Design the lever that swings a talking jaw through 20°, driven by a small gear.

Datum: the hinge axis; x back, y up, z sideways. The hinge is a 2 mm steel pin between bosses 8.4 mm apart.
- Drive: a 12-tooth gear, module 0.5, 20°, profile shift +0.3, centred at y = 18, with its face from z = -2.5 to 2.5. At stall you see 28 mN m.
- Jaw: it clips on from the front. Its rear rim is at x = -18. Its socket, 6.1 x 7.1 mm, is centred at y = -15.5, with a 3.6 mm square catch window in the upper side, from 7 mm inside the rim.
- Spring: a coil 5.6 mm inside, along x at y = -9.5, from x = 3 to 15.
- Shut stop: a pad whose underside is at y = -12, from x = -14 to -9.

The jaw must come off under a firm pull. The gearbox window is 7.2 mm wide. Greased, indoors; 20,000 a year.

Teeth, hinge, spring seat and clip all lie in one plane, so one moulding parted at its middle can hold them. PA6 suits greased teeth and a bending clip.

Only nine teeth of a 60-tooth wheel are needed. They span 54°, which covers the 20° swing with at least 16° to spare at each end. Stall puts 28 / 15 = 1.9 N on a tooth; over a 3 mm face that is about 4 MPa.

The hub is 8 mm long, which steadies the lever on its pin and leaves 0.4 mm end play.

Below the hinge a tongue runs forward into the jaw. Its end is split into two prongs, 1.7 mm thick. The upper one carries a 0.5 mm barb, with a shallow ramp to enter and a steep one to let go. Clipping in strains it by under 2%.

A tapered tab keeps the spring in place: 4.6 x 3 mm at its root is 5.5 mm across corners, inside the 5.6 mm coil. The tongue's upper edge meets the pad.

The part in FreeCAD (millimetres):

```python
"""Sector lever. The sector above the axis; below it the spring's tab and the jaw's tongue, whose upper prong carries the barb."""

import math
import FreeCAD as App
import Part
from FreeCAD import Vector

SIDES = (-1, 1)
JAW_AXIS = (0, -22, 785)
JAW_BACK_Y = -40
DRAFT = 1
MODULE = 0.5
SECTOR_TEETH = 60
SHIFT, BACKLASH, SECTOR_SPAN = 0.3, 0.04, range(9, 18)  # backlash of each gear; the sector's teeth, counted from +x
PIN_D = 2
PIN_PLAY = 0.15
LEVER_T, LEVER_HUB_D, LEVER_HUB_L, LEVER_W = 3, 6, 8, 6
TONGUE = (6, 7)
TONGUE_Y = -15.5
TONGUE_SEAT = 10.5
TONGUE_FLANGE = 1.7
TONGUE_WINDOWS, TONGUE_POST, TONGUE_R, PRONG_L = 2, 1.5, 0.8, 11.5
JAW_BARB, JAW_BARB_AT, JAW_CATCH, JAW_SOCKET_WALL = 0.5, 7, 3.6, 1.2  # from the jaw's rim; the catch is a square window
SPRING_Y = -9.5
SPRING_TAB = (2.5, 4.6, 3)
RIM_X = JAW_BACK_Y - JAW_AXIS[1]


def polygon(points, z=0):
    """A closed outline through points in the plane at z."""
    return Part.makePolygon([Vector(x, y, z) for x, y in points + points[:1]])


def outline(x, y, r=0, z=0):
    """A rectangle between two values on each axis."""
    (x0, x1), (y0, y1) = x, y
    if not r:
        return polygon([(x0, y0), (x1, y0), (x1, y1), (x0, y1)], z)
    k = r * (1 - math.sqrt(0.5))
    at = lambda px, py: Vector(px, py, z)
    return Part.Wire([
        Part.makeLine(at(x0 + r, y0), at(x1 - r, y0)),
        Part.Arc(at(x1 - r, y0), at(x1 - k, y0 + k), at(x1, y0 + r)).toShape(),
        Part.makeLine(at(x1, y0 + r), at(x1, y1 - r)),
        Part.Arc(at(x1, y1 - r), at(x1 - k, y1 - k), at(x1 - r, y1)).toShape(),
        Part.makeLine(at(x1 - r, y1), at(x0 + r, y1)),
        Part.Arc(at(x0 + r, y1), at(x0 + k, y1 - k), at(x0, y1 - r)).toShape(),
        Part.makeLine(at(x0, y1 - r), at(x0, y0 + r)),
        Part.Arc(at(x0, y0 + r), at(x0 + k, y0 + k), at(x0 + r, y0)).toShape(),
    ])


def slab(wire, thickness):
    """A flat outline as a plate, centred on z = 0."""
    return Part.Face(wire).translated(Vector(0, 0, -thickness / 2)).extrude(Vector(0, 0, thickness))


def span(size, middle=0):
    return middle - size / 2, middle + size / 2


def tongue_outline(inset, z):
    return outline(span(TONGUE[0] - 2 * inset), span(TONGUE[1] - 2 * inset, TONGUE_Y), TONGUE_R - inset, z)


def spline(points):
    curve = Part.BSplineCurve()
    curve.interpolate(points)
    return curve.toShape()


def gear_outline(teeth, shift, phase, which):
    """Involute teeth, 20 degrees; phase 0 has a tooth on +x. Only the teeth in which, as a sector."""
    pressure, pitch_r = math.radians(20), MODULE * teeth / 2
    base_r, root_r, tip_r = pitch_r * math.cos(pressure), pitch_r - MODULE * (1.25 - shift), pitch_r + MODULE * (0.9 + shift)
    involute = lambda r: math.tan(a := math.acos(min(base_r / r, 1))) - a
    half = lambda r: (MODULE * (math.pi / 2 + 2 * shift * math.tan(pressure)) - BACKLASH) / (2 * pitch_r) + involute(pitch_r) - involute(r)
    at = lambda r, a: Vector(r * math.cos(a), r * math.sin(a), 0)
    start = max(base_r, root_r)
    radii = sorted({root_r, *(start + (tip_r - start) * k / 3 for k in range(4))})
    step, edges = math.tau / teeth, []
    for a in (step * (k + phase) for k in which):
        edges += [spline([at(r, a - half(r)) for r in radii]),
                  Part.makeLine(at(tip_r, a - half(tip_r)), at(tip_r, a + half(tip_r))),
                  spline([at(r, a + half(r)) for r in radii[::-1]]),
                  Part.makeLine(at(root_r, a + half(root_r)), at(root_r, a + step - half(root_r)))]
    edges[-1:] = [Part.makeLine(edges[-1].Vertexes[0].Point, Vector(0, 0, 0)),
                  Part.makeLine(Vector(0, 0, 0), edges[0].Vertexes[0].Point)]
    return Part.Wire(edges)


tip, (low, high) = RIM_X - TONGUE_SEAT, span(TONGUE[1], TONGUE_Y)
root, pitch = tip + PRONG_L, (-LEVER_W / 2 - tip - PRONG_L) / TONGUE_WINDOWS
opening = span(TONGUE[1] - 2 * TONGUE_FLANGE, TONGUE_Y)
slope = math.tan(math.radians(DRAFT / 2))
catch, foot = RIM_X - JAW_BARB_AT, high - JAW_BARB_AT * slope

sector = Part.Face(gear_outline(SECTOR_TEETH, -SHIFT, 0.5, SECTOR_SPAN))
sector_halves = [sector.extrude(Vector(0, 0, s * LEVER_T / 2)) for s in SIDES]
arm = slab(outline(span(LEVER_W), (low, 1)), LEVER_T)
length, wide, narrow = SPRING_TAB
tab = slab(polygon([(LEVER_W / 2, SPRING_Y - wide / 2), (LEVER_W / 2 + length, SPRING_Y - narrow / 2),
                    (LEVER_W / 2 + length, SPRING_Y + narrow / 2), (LEVER_W / 2, SPRING_Y + wide / 2)]), LEVER_T)

beam = slab(outline((RIM_X, 0), (low, high)), TONGUE[0])
post = slab(outline((RIM_X, RIM_X + TONGUE_POST), span(TONGUE[1] + 2 * JAW_SOCKET_WALL, TONGUE_Y)), TONGUE[0])

# the drafted tongue, with a chamfer around its tip
chamfer = 0.5
tongue = Part.makeLoft([
    tongue_outline(0, 0),
    tongue_outline((TONGUE_SEAT - chamfer) * slope, TONGUE_SEAT - chamfer),
    tongue_outline(TONGUE_SEAT * slope + chamfer, TONGUE_SEAT),
], True, True)
tongue = tongue.rotated(Vector(0, 0, 0), Vector(0, 1, 0), -90).translated(Vector(RIM_X, 0, 0))

# a shallow ramp leads in, a steep one lets go under a firm pull
barb = slab(polygon([(catch + 0.3, foot - 0.5), (catch - 0.4, foot + JAW_BARB),
                     (catch - 1, foot + JAW_BARB), (tip + 0.5, foot - 0.5)]), JAW_CATCH - 0.6)

hub_r = (LEVER_HUB_D + 0.4) / 2
hub = [Part.makeCone(hub_r, hub_r - LEVER_HUB_L / 2 * math.tan(math.radians(DRAFT)), LEVER_HUB_L / 2,
                     Vector(0, 0, 0), Vector(0, 0, s)) for s in SIDES]

lever = arm.multiFuse([*sector_halves, tab, beam, post, tongue, barb, *hub]).removeSplitter()

openings = [slab(outline((tip - 2, root), opening, 1), LEVER_HUB_L)]
openings += [slab(outline((root + pitch * k + TONGUE_POST, root + pitch * (k + 1)), opening, 1), LEVER_HUB_L)
             for k in range(TONGUE_WINDOWS)]
openings.append(Part.makeCylinder((PIN_D + PIN_PLAY) / 2, LEVER_HUB_L, Vector(0, 0, -LEVER_HUB_L / 2)))

result = lever.cut(openings)
Part.show(result)
```
